- Carries a servo motor's rotor, brake hub and encoder magnet. Datum: mounting face, z rearward.
- Output end: 24 h6 from z -7 to -45, key 8 x 7 x 36 from the end, M8 thread 16 deep.
- Seal for a 25 shaft, z -2.5 to 2.5; 7.8 m/s at its lip.
- Bearings: 25 bore, z 5.5 to 20.5, fitted from the front; 20 bore, z 132.5 to 144.5, fitted from the rear, held both ways, with a 1.2 circlip behind.
- Rotor sheets and end rings: bore 28, z 25 to 81, from the rear; the sheets have an inner tab 5.95 wide, reaching in to radius 12.4.
- Brake hub: bore 24, z 88.1 to 101.5, key 6 x 6 x 12.
- Magnet holder: bore 8, from z 147.3, set screw at z 151.5; end the shaft before z 156.
- 686 N across at z -22.5, 196 N along, 14.34 N m.
- 10,000 a year.

Most parts come on from the rear, so the diameters fall that way: 28.04 for the sheets, 24.04 for the hub, 23.5 at the neck, 20.01 for the bearing and 7.97 for the magnet holder. The front bearing comes from the other end. A 32 mm collar stops it on one side and the first end ring on the other. The neck gives the rear bearing a shoulder 1.75 mm high, opposite the circlip.

C45 is turned from bar with stock for grinding the seats. The seal's track is induction-hardened and ground, since the lip runs there at 7.8 m/s. It measures 24.9 mm, so the front bearing slides over it freely.

Strength is not the limit. The side load bends the shaft by 686 × 0.0355 = 24.4 N m at the front bearing, which is 16 MPa.

The sheets' keyway runs out at the step down to the hub's seat, so their tabs enter from the rear. A flat on the tail takes the set screw.

CAD program (build123d, mm):

```python
"""Shaft."""

import math
from build123d import *

PITCH = {3: 0.5, 4: 0.7, 8: 1.25}
LEAD_IN = 0.5
SEAL_TRACK_D = 24.9
FRONT_BEARING = (25, 52, 15)
FRONT_BEARING_Z = 5.5
REAR_BEARING = (20, 42, 12)
REAR_BEARING_Z = 132.5
BEARING_FIT = 0.01
CIRCLIP_Z = REAR_BEARING_Z + REAR_BEARING[2]
GROOVE_D = 19
GROOVE_W = 1.3
STACK_Z = 28
CORE_BORE = 28
DRIVE_KEY_W, CORE_KEY_R = 6, 12.2
BALANCE_T = 3
PRESS = 0.04
SHAFT_D, SHAFT_OUT, STEP_Z, END_TAP = 24, 45, -7, 16
KEY_W = 8
KEY_H = 7
KEY_L = 36
KEYWAY_DEPTH = 4
KEYWAY_UNDER = 0.04
COLLAR_D, HUB_SEAT_D, NECK_D, HUB_Z = 32, 24, 23.5, 88.1
TAIL_D, HOLDER_Z, SHAFT_END, TAIL_FLAT, CENTRE_DEPTH = 8, CIRCLIP_Z + GROOVE_W + 1.5, 155, 0.5, 3
HUB_KEY_L, HUB_KEY_R = 12, 8.5  # DIN 6885 key 6 x 6
HUB_L = 13.4
SET_SCREW_Z = 4.2
LOW = (Align.CENTER, Align.CENTER, Align.MIN)
HIGH = (Align.CENTER, Align.CENTER, Align.MAX)


def tan(angle):
    return math.tan(math.radians(angle))


def front_face(z):
    return Plane(origin=(0, 0, z), x_dir=(1, 0, 0), z_dir=(0, 0, -1))


def top_face(height, z):
    return Plane(origin=(0, height, z), x_dir=(1, 0, 0), z_dir=(0, 1, 0))


def half_section(points):
    """A turned outline from its (radius, z) corners."""
    with BuildSketch(Plane.XZ) as section:
        with BuildLine():
            Polyline(*points, close=True)
        make_face()
    return section.sketch


def ring_section(bore, outside, z0, z1, edge=0):
    """The section of a ring, with its four edges broken."""
    a, b = bore / 2, outside / 2
    if not edge:
        return half_section([(a, z0), (b, z0), (b, z1), (a, z1)])
    return half_section([(a + edge, z0), (b - edge, z0), (b, z0 + edge), (b, z1 - edge), (b - edge, z1), (a + edge, z1), (a, z1 - edge), (a, z0 + edge)])


def drill_depth(d, depth):
    return depth + 2 * PITCH[d]


def tapped_hole(d, depth):
    """Blind tapped holes at the current places."""
    Cylinder(d / 2, depth, align=HIGH, mode=Mode.SUBTRACT)
    Cylinder((d - PITCH[d]) / 2, drill_depth(d, depth), align=HIGH, mode=Mode.SUBTRACT)


COLLAR_Z = FRONT_BEARING_Z + FRONT_BEARING[2]
SHAFT_STEPS = [  # diameter, from, to
    (SHAFT_D, -SHAFT_OUT, STEP_Z), (SEAL_TRACK_D, STEP_Z, FRONT_BEARING_Z), (FRONT_BEARING[0] + BEARING_FIT, FRONT_BEARING_Z, COLLAR_Z), (COLLAR_D, COLLAR_Z, STACK_Z - BALANCE_T),
    (CORE_BORE + PRESS, STACK_Z - BALANCE_T, HUB_Z), (HUB_SEAT_D + PRESS, HUB_Z, HUB_Z + HUB_L), (NECK_D, HUB_Z + HUB_L, REAR_BEARING_Z),
    (REAR_BEARING[0] + BEARING_FIT, REAR_BEARING_Z, HOLDER_Z), (TAIL_D - 0.03, HOLDER_Z, SHAFT_END)]
HUB_KEY_Z = HUB_Z + HUB_L / 2
CORE_WAY = (STACK_Z + 0.2, HUB_Z + DRIVE_KEY_W / 2)  # centres of the keyway's ends


def step_chamfer(d, other):
    """Height and length of the chamfer down from diameter d to the next; a low step is all chamfer."""
    step, edge = (d - other) / 2, 0.3 if d > 23 and other else LEAD_IN
    return (step, LEAD_IN) if step < 1 else (edge, edge)


def shaft_outline(steps=SHAFT_STEPS):
    """(radius, z) from the output end to the encoder end; each step is chamfered on the side that its part comes from."""
    points = []
    for k, (d, z0, z1) in enumerate(steps):
        before = steps[k - 1][0] if k else 0
        after = steps[k + 1][0] if k + 1 < len(steps) else 0
        (first, first_l), (last, last_l) = (step_chamfer(d, other) for other in (before, after))
        points += [(d / 2 - first, z0), (d / 2, z0 + first_l)] if first > 0 else [(d / 2, z0)]
        points += [(d / 2, z1 - last_l), (d / 2 - last, z1)] if last > 0 else [(d / 2, z1)]
    return [p for p, q in zip(points, [None, *points]) if q is None or math.dist(p, q) > 1e-6]


with BuildPart() as shaft:
    revolve(half_section([(0, -SHAFT_OUT), *shaft_outline(), (0, SHAFT_END)]), Axis.Z)
    revolve(ring_section(GROOVE_D, COLLAR_D, CIRCLIP_Z, CIRCLIP_Z + GROOVE_W), Axis.Z, mode=Mode.SUBTRACT)
    with Locations(front_face(-SHAFT_OUT)):
        tapped_hole(8, END_TAP)
        CounterSinkHole(3, 4.5, 2, 90)
    with Locations((0, 0, SHAFT_END)):  # centre hole
        Cone(0, CENTRE_DEPTH * tan(30), CENTRE_DEPTH, align=HIGH, mode=Mode.SUBTRACT)
    with BuildSketch(top_face(SHAFT_D / 2 - KEYWAY_DEPTH, -SHAFT_OUT)):
        SlotOverall(2 * KEY_L, KEY_W - KEYWAY_UNDER, rotation=90)
    extrude(amount=KEY_H, mode=Mode.SUBTRACT)
    with BuildSketch(top_face(CORE_KEY_R, sum(CORE_WAY) / 2)):  # drives the laminations
        SlotCenterToCenter(CORE_WAY[1] - CORE_WAY[0], DRIVE_KEY_W, rotation=90)
    extrude(amount=3, mode=Mode.SUBTRACT)
    with BuildSketch(top_face(HUB_KEY_R, HUB_KEY_Z)):
        SlotOverall(HUB_KEY_L, DRIVE_KEY_W - KEYWAY_UNDER, rotation=90)
    extrude(amount=DRIVE_KEY_W, mode=Mode.SUBTRACT)
    with Locations(top_face(TAIL_D / 2 - TAIL_FLAT, HOLDER_Z + SET_SCREW_Z)):  # flat for the set screw
        Box(TAIL_D, 4.8, 1, align=LOW, mode=Mode.SUBTRACT)

result = shaft.part
```
